- Grip of a small cheese pan that sits in a table grill for hours. Fingers must stay cool and off the metal.
- The pan's tang enters it by 20 mm: steel, 0.5 mm thick and 20 mm wide, with two beads 2.5 mm deep on its underside, 5.5 mm each side of the middle. It has a square 4.5 mm hole whose outer edge is 3.3 mm from the tang's end.
- It goes on once, by a straight push without tools, and must neither rattle nor come off.
- The grill's hot edge is 8 mm inward of the handle's mouth.
- The dish weighs 39 g, centred 60 mm inward of the mouth, and its flat bottom ends 28 mm inward of it. The empty pan must not tip.
- A spatula presses 5 N on the dish's middle.
- Washed often. 600,000 a year.

Heat, washing and a snap joint point to injection-moulded nylon with 30% glass.

The handle is 72 mm long and 8 mm thick: a 24 mm neck round the tang, then a 38 mm paddle with a hollow for the thumb. An oval guard, 36.5 × 18 mm, stands 32 mm from the mouth and so 40 mm from the hot edge. Behind the slot the handle is cored from below to 2.2 mm walls. That keeps it near 12 g, where about 17 g would tip the empty pan.

A slide forms the slot. Small crush ribs in it grip the tang by 0.05 mm a side and take out the rattle.

A tongue in the slot's floor carries a tooth that the tang presses down by 0.8 mm. With 1.5 mm of thickness over 13 mm, the strain is 1.5 × 1.5 × 0.8 / 13² = 1.1%, fine for a single push. The tooth then springs into the square hole. Its back is square, so pulling does not release it.

CAD program (FreeCAD, mm):

```python
"""Handle."""

import math

import FreeCAD as App
import Part
from FreeCAD import Vector

PAN_T = 0.5
TANG_W = 20
BEAD_Y = 5.5
BEAD_H = 2.5
HANDLE_L = 72
NECK_W = 24
PADDLE_D = 38
PADDLE_BLEND = 30
GUARD_X, GUARD_W, GUARD_T = 34, 36.5, 4
THUMB_X, THUMB_L, THUMB_W = 48, 38, 18.5
HANDLE_T, GUARD_H, THUMB_DEEP, DRAFT = 8, 18, 3.5, 1
HANDLE_WALL, SLOT_L, SLOT_W, SLOT_H = 2.2, 20, TANG_W + 0.8, PAN_T + BEAD_H + 0.6
CRUSH, CRUSH_W, LEAD_IN = 0.05, 1.4, 1.5  # ribs in the slot grip the tang by so much a side
TONGUE_X, TONGUE_W, TONGUE_T, SLIT = 3, 3.4, 1.6, 1  # a springy tongue in the slot's floor
TOOTH_X = 16.5
TOOTH_L = 6
BARB = 0.8
TOOTH_TOP = (BEAD_H - PAN_T) / 2 + BARB

X_AXIS, Z_AXIS = Vector(1, 0, 0), Vector(0, 0, 1)


def handle_outline(start, height, draft, inset=0):
    """The outline from start to the paddle's end, raised from z = 0 and narrowing by the draft."""
    middle = HANDLE_L - PADDLE_D / 2
    shrink = height * math.tan(math.radians(draft))

    # the blend arcs are centred at (blend_x, +-blend_y)
    blend_y = NECK_W / 2 + PADDLE_BLEND
    blend_x = middle - math.sqrt((PADDLE_D / 2 + PADDLE_BLEND) ** 2 - blend_y**2)

    side = NECK_W / 2 - inset
    neck = Part.makeWedge(
        start, 0, -side, -side + shrink, start + shrink,
        blend_x, height, side, side - shrink, blend_x,
    ).rotated(Vector(), X_AXIS, 90)

    corners = [Vector(middle, 0, 0), Vector(blend_x, blend_y, 0), Vector(blend_x, -blend_y, 0)]
    blend = Part.Face(Part.makePolygon(corners + corners[:1])).extrude(Vector(0, 0, height))
    radius = PADDLE_BLEND + inset
    for corner in corners[1:]:
        blend = blend.cut(Part.makeCone(radius, radius + shrink, height, corner, Z_AXIS))

    # the round end, between the two blends
    half_angle = math.degrees(math.atan2(blend_y, blend_x - middle))
    radius = PADDLE_D / 2 - inset
    end = Part.makeCone(radius, radius - shrink, height, corners[0], Z_AXIS, 2 * half_angle)
    end = end.rotated(corners[0], Z_AXIS, -half_angle)

    return end.fuse(blend).fuse(neck).removeSplitter()


def drafted_block(width, height, length, draft):
    """A block centred on the X axis, from x = 0 to length, narrowing by the draft."""
    shrink = length * math.tan(math.radians(draft))
    w, h = width / 2, height / 2
    return Part.makeWedge(
        -w, 0, -h, -h + shrink, -w + shrink,
        w, length, h, h - shrink, w - shrink,
    ).rotated(Vector(), Z_AXIS, -90)


def thumb_hollow(grow=0):
    """A barrel whose cut with the paddle's top is THUMB_L by THUMB_W; its tip shows beyond the guard."""
    across = ((THUMB_W / 2) ** 2 + THUMB_DEEP**2) / (2 * THUMB_DEEP)
    along = across * THUMB_L / THUMB_W + grow
    arc = Part.Ellipse(Vector(), along, across + grow).toShape(0, math.pi)
    axis = Part.makeLine(Vector(-along, 0, 0), Vector(along, 0, 0))
    barrel = Part.Face(Part.Wire([arc, axis])).revolve(Vector(), X_AXIS, 360)
    return barrel.translated(Vector(THUMB_X, 0, HANDLE_T / 2 - THUMB_DEEP + across))


def handle_hollow():
    """Behind the slot the handle is cored out from below."""
    start = SLOT_L + HANDLE_WALL
    height = HANDLE_T - HANDLE_WALL
    hollow = handle_outline(start, height, 2 * DRAFT, HANDLE_WALL)
    corners = [e for e in hollow.Edges if e.BoundBox.ZLength > 1 and e.CenterOfMass.x < start + 1]
    hollow = hollow.makeFillet(2, corners)
    top = [e for e in hollow.Edges if e.BoundBox.ZMin > height - 0.01]
    hollow = hollow.makeFillet(1, top)
    return hollow.translated(Vector(0, 0, -HANDLE_T / 2)).cut(thumb_hollow(HANDLE_WALL))


def handle_slot():
    """The room for the tang, with a groove in its roof over the tooth, and crush ribs on the tang's beads, top and edges."""
    grip = (PAN_T + BEAD_H) / 2 - CRUSH
    groove = drafted_block(TONGUE_W + 2 * SLIT, TOOTH_TOP + SLIT, SLOT_L, DRAFT / 2)
    groove = groove.translated(Vector(0, 0, (TOOTH_TOP + SLIT) / 2))
    slot = drafted_block(SLOT_W, SLOT_H, SLOT_L, DRAFT / 2).fuse(groove).removeSplitter()
    tip = drafted_block(CRUSH_W, CRUSH_W, LEAD_IN, 18).rotated(Vector(), Z_AXIS, 180)
    rib = Part.makeBox(SLOT_L, CRUSH_W, CRUSH_W, Vector(0, -CRUSH_W / 2, -CRUSH_W / 2))
    for y, z in (
        (BEAD_Y, -grip - CRUSH_W / 2),
        ((TANG_W - CRUSH_W / 2) / 2, grip + CRUSH_W / 2),
        (TANG_W / 2 - CRUSH + CRUSH_W / 2, grip - PAN_T / 2),
    ):
        for place in (Vector(LEAD_IN, -y, z), Vector(LEAD_IN, y, z)):
            slot = slot.cut(rib.translated(place)).cut(tip.translated(place))
    return slot.removeSplitter()


def handle_window():
    """The window behind the tooth's square back."""
    return Part.makeBox(
        SLOT_L - TOOTH_X, TANG_W if False else TONGUE_W, HANDLE_T / 2 + TOOTH_TOP + SLIT,
        Vector(TOOTH_X, -TONGUE_W / 2, -HANDLE_T / 2),
    )


def handle_grip(start, end, edge):
    grip = handle_outline(0, HANDLE_T / 2, DRAFT)
    rim = [e for e in grip.Edges if e.BoundBox.ZMin > HANDLE_T / 2 - 0.01 and e.BoundBox.XLength > 1]
    grip = grip.makeFillet(edge, rim)
    grip = grip.fuse(grip.mirror(Vector(), Z_AXIS)).removeSplitter()
    return grip.common(
        Part.makeBox(end - start, 2 * PADDLE_D, 2 * HANDLE_T, Vector(start, -PADDLE_D, -HANDLE_T))
    )


# an oval lens with a rounded rim
oval = Part.Ellipse(Vector(0, 0.65 * GUARD_W, 0), Vector(-GUARD_T / 2, 0, 0), Vector())
lens = Part.Face(Part.Wire(oval.toShape())).common(
    Part.makePlane(2 * GUARD_T, GUARD_W / 2, Vector(-GUARD_T, 0, 0))
)
guard = lens.Faces[0].revolve(Vector(), X_AXIS, 360)
guard = guard.makeFillet(1, [e for e in guard.Edges if e.Length > 2 * GUARD_W])
flatten = App.Matrix(1, 0, 0, 0, 0, 1, 0, 0, 0, 0, GUARD_H / GUARD_W, 0, 0, 0, 0, 1)
guard = guard.transformGeometry(flatten).translated(Vector(GUARD_X, 0, 0))

# the neck and the paddle both end inside the guard
neck = handle_grip(-HANDLE_L, GUARD_X - 0.5, 1.5)
paddle = handle_grip(GUARD_X + 0.5, 2 * HANDLE_L, 2.2)

floor = 0.1 - SLOT_H / 2
profile = [
    Vector(x, -TONGUE_W / 2, z)
    for x, z in (
        (TONGUE_X, floor - TONGUE_T),
        (TOOTH_X, floor - TONGUE_T),
        (TOOTH_X, TOOTH_TOP),
        (TOOTH_X - 0.8, TOOTH_TOP),
        (TOOTH_X - TOOTH_L, floor + 0.1),
        (TONGUE_X, floor - 0.1),
    )
]
tongue = Part.Face(Part.makePolygon(profile + profile[:1])).extrude(Vector(0, TONGUE_W, 0))
tongue_room = Part.makeBox(
    SLOT_L - TONGUE_X, TONGUE_W + 2 * SLIT, HANDLE_T,
    Vector(TONGUE_X, -TONGUE_W / 2 - SLIT, -HANDLE_T),
)

handle = (
    neck.fuse(paddle)
    .cut(thumb_hollow())
    .cut(handle_hollow())
    .fuse(guard)
    .cut(handle_slot())
    .cut(handle_window())
    .cut(tongue_room)
    .fuse(tongue)
    .removeSplitter()
)

result = handle
Part.show(result)
```
